A vibrating tray spreads small parts onto a belt. Its wide floor would flap at the sides, so it needs a stiffener underneath.

Datum: the tray's front lip; x to the rear, z from the underside of the floor.

- The tray is 580 mm wide and 330 mm long, of 1.5 mm stainless sheet that can be welded.
- It is carried only by a saddle 84 mm wide in the middle, which begins at x 126.
- A belt turns round its roller as far back as x 67, with its top at z -15. Keep 5 mm clear of it.
- Motion: ±0.75 mm at 50 Hz, 14° above level, with up to 1 kg of parts on the tray.
- The tray's first natural frequency should stay above 100 Hz with those parts on it.
- Extra mass takes stroke from the drive: 1 kg at most.
- 30 a year.

The floor reaches about 250 mm past the saddle on each side. Depth stiffens it for the least mass, so this is a U-channel that the floor itself closes into a box.

It is 1.5 mm 304 stainless, the same as the tray, so the two weld together easily. Laser cut and folded, it is 50 mm wide, 32 mm deep and 572 mm long, just short of the tray's sides. It weighs about 0.74 kg.

With the floor as its lid, the box has a second moment of about 45,000 mm⁴. A 50 mm strip of bare floor has 14 mm⁴. The first natural frequency is estimated near 150 Hz with the tray empty and 127 Hz with 1 kg of parts; a test has to confirm it.

It sits from x 76 to 126. The front clears the belt by more than 8 mm, stroke included, and the rear wall meets the saddle's end, where a weld ties the two together.

The model, in CadQuery:

```python
"""Tray beam. With the tray's floor it makes a box, which keeps the tray's first mode near 150 Hz, three times the drive's.
Here x is the whole machine's: the tray's front lip lies at x 1120. z is from the underside of the floor."""

import cadquery as cq

INOX = 1.5
TRAY_W = 580
BEAM_X, BEAM_H = (1196, 1246), 32  # the tray's cross beam

front, back = BEAM_X
bend = 2 * INOX  # outside radius of the bends

beam = (
    cq.Workplane("XZ")
    .moveTo(front, 0)
    .lineTo(front, -BEAM_H + bend)
    .tangentArcPoint((front + bend, -BEAM_H), relative=False)
    .lineTo(back - bend, -BEAM_H)
    .tangentArcPoint((back, -BEAM_H + bend), relative=False)
    .lineTo(back, 0)
    .lineTo(back - INOX, 0)
    .lineTo(back - INOX, -BEAM_H + bend)
    .tangentArcPoint((back - bend, -BEAM_H + INOX), relative=False)
    .lineTo(front + bend, -BEAM_H + INOX)
    .tangentArcPoint((front + INOX, -BEAM_H + bend), relative=False)
    .lineTo(front + INOX, 0)
    .close()
    .extrude((TRAY_W - 8) / 2, both=True)
)

result = beam
```
